Air and dirt in a robot vacuum pass from a floating brush housing, through a fixed bulkhead, into a removable dust container, and the joint between them must stay tight at 4,000 Pa of suction. From the end of the housing's spout (39.6 × 14.6 mm outside, corners of 3 mm), the bulkhead begins at 8 mm and is 2.4 mm thick, with a window of 42.1 × 17.1 mm; the container's flat face, with a 36 × 11 mm inlet, arrives at 11.1 mm. The spout rises by 6.8 mm and sinks by 1.2 mm, and only the brush unit's own weight brings it down again. The need is 60,000 a year.

The joint must yield to almost no force, so it is soft silicone of about 30 Shore A. One fold, 7 mm deep and 0.5 mm thick at its crest, takes up the movement within the 8 mm gap. Its stiffness is estimated at 0.2 N/mm and still to be tested.

A cuff 0.15 mm too small per side stretches over the spout and is glued to it with silicone adhesive, all round and over its whole 2.2 mm. Without glue it wouldn't hold: the housing leaves no room for a longer cuff, and this one is stretched by under 1 %, so that stretch and suction together press it on with about 1 N, while suction on the fold's near flank (about 800 mm², half of it borne by the cuff) pulls it off the spout with about 1.6 N. On the bond's 230 mm² that pull is 0.007 N/mm², where silicone adhesive bears about 1 N/mm². The cuff is glued, and the adhesive left to set, before the brush unit goes into the robot, as the 8 mm gap is too narrow to do it afterwards; the bellows' free end is then pressed back past the bulkhead and buttoned into its window. At the other end a 42 × 17 mm collar lies in the bulkhead's window, buttoned between the fold and a lip. The lip stands about 0.4 mm past the container's face, so it is squeezed each time the container goes in, and suction presses it on.

The bellows is moulded round a mandrel and blown off it. The fold's inside is about 40 % longer round than the cuff, a stretch that silicone takes; a stiffer rubber or a thick fold would make this hard.

CAD program (FreeCAD, mm):

```python
"""Bellows. Silicone of 30 Shore A, stretched over the spout, glued to it and buttoned into the bulkhead; suction presses its lip on. By estimate, it yields to the brush housing's float with 0.2 N for each mm."""

import FreeCAD as App
import Part
from FreeCAD import Vector

THROAT_W = 36
THROAT_H = 11
SPOUT_X = -53
BELLOWS_T = 0.5
FOLD = 7
BIN_FRONT = -64


def centred(w, h, z, r):
    x, y = w / 2 - r, h / 2 - r
    centres = [(x, y), (-x, y), (-x, -y), (x, -y)]
    arcs = [Part.makeCircle(r, Vector(cx, cy, z), Vector(0, 0, 1), 90 * k, 90 * (k + 1)) for k, (cx, cy) in enumerate(centres)]
    edges = []
    for a, b in zip(arcs, arcs[1:] + arcs[:1]):
        edges += [a, Part.makeLine(a.Vertexes[-1].Point, b.Vertexes[0].Point)]
    return Part.Wire(edges)


def bellows_stations():
    """Along z from the spout's end: (z, inside, outside), measured out from the spout. Cuff, one deep thin fold, collar in the bulkhead, and a lip on the container's face."""
    t, wall, face = BELLOWS_T, SPOUT_X - BIN_FRONT - 3.4, SPOUT_X - BIN_FRONT
    return [(-2.2, -0.15, 0.9), (0, -0.15, 0.9), (0.15, -0.15, 1), (0.7, 0, 3.2), (1.5, FOLD - 4.2, FOLD - 1), (2.1, FOLD - 1.4, FOLD - 0.5), (wall / 2, FOLD - t, FOLD),
            (wall - 2.1, FOLD - 1.4, FOLD - 0.5), (wall - 1.5, FOLD - 4.2, FOLD - 1), (wall - 0.7, 0, 3.2), (wall - 0.15, 0, 1.2), (face - 0.5, 0, 1.2), (face + 0.5, 1, 2.1)]


def bellows_skin(outside):
    return Part.makeLoft([centred(THROAT_W + 3.6 + 2 * out[outside], THROAT_H + 3.6 + 2 * out[outside], z, 3 + out[outside]) for z, *out in bellows_stations()], True, True)


bellows = bellows_skin(True).cut(bellows_skin(False)).removeSplitter()

result = bellows
Part.show(result)
```
